- Sets how far a pneumatic valve opens, and so its flow. Set once at the factory through the air inlet, then locked for good.
- All operating air also flows past or through it to a 3 mm bore in the stem below, even when the stem rests against it.
- Datum: the stem's end, valve shut; 7.84 mm across. The stem must stop 0.8 mm higher, trimmable in steps of about 0.05 mm.
- The cap's hole has an M6 x 0.5 thread from 1.3 to 7.3 mm above the datum. Above it the air inlet widens, and must stay clear for a fitting.
- Load: 525 N at each opening, 10 million times.
- Up to 120 °C in use, and 200 °C when the valve is baked, held open; 3,000 a year.

The same middle that a key needs can carry the air. So this is a hollow set screw: M6 x 0.5, with a 3 mm hexagon broached right through. The hexagon is as wide as the stem's bore and lies in line with it, so the passage stays open when the two touch.

It is turned from 316, which stands the repeated knock better than aluminium would.

The length is 6.5 mm. With the lower end at 0.8 mm, the top is level with the thread's end at 7.3 mm and nothing stands in the inlet. About 6 mm of thread is engaged.

The fine pitch moves it 0.05 mm in a tenth of a turn. Both ends have 0.3 mm chamfers, which leaves about 15 mm² to meet the stem: 525 / 15 = 35 MPa. Between the hexagon's corners and the thread's root nearly 1 mm of wall remains.

CAD program (OpenSCAD, mm):

```openscad
// Adjuster. z = 0 is its lower end, 0.8 mm above the stem's end with the valve shut; z points up to the air inlet.

$fn = 96;

EDGE = 0.3;  // broken edges
// M6 x 0.5
ADJUSTER_D = 6;
ADJUSTER_L = 6.5;
ADJUSTER_KEY = 3;

eps = 0.01;

// A round length on the z axis, with both rims chamfered.
module disc(d, z0, z1, edge) {
    r = d / 2;
    rotate_extrude()
        polygon([
            [0, z0],
            [r - edge, z0],
            [r, z0 + edge],
            [r, z1 - edge],
            [r - edge, z1],
            [0, z1]
        ]);
}

// A hexagonal prism, sized across its flats.
module hexagon(flats, h) {
    cylinder(r = flats / 2 / cos(30), h = h, $fn = 6);
}

module adjuster() {
    difference() {
        disc(ADJUSTER_D, 0, ADJUSTER_L, EDGE);
        translate([0, 0, -eps])
            hexagon(ADJUSTER_KEY, ADJUSTER_L + 2 * eps);
    }
}

adjuster();
```
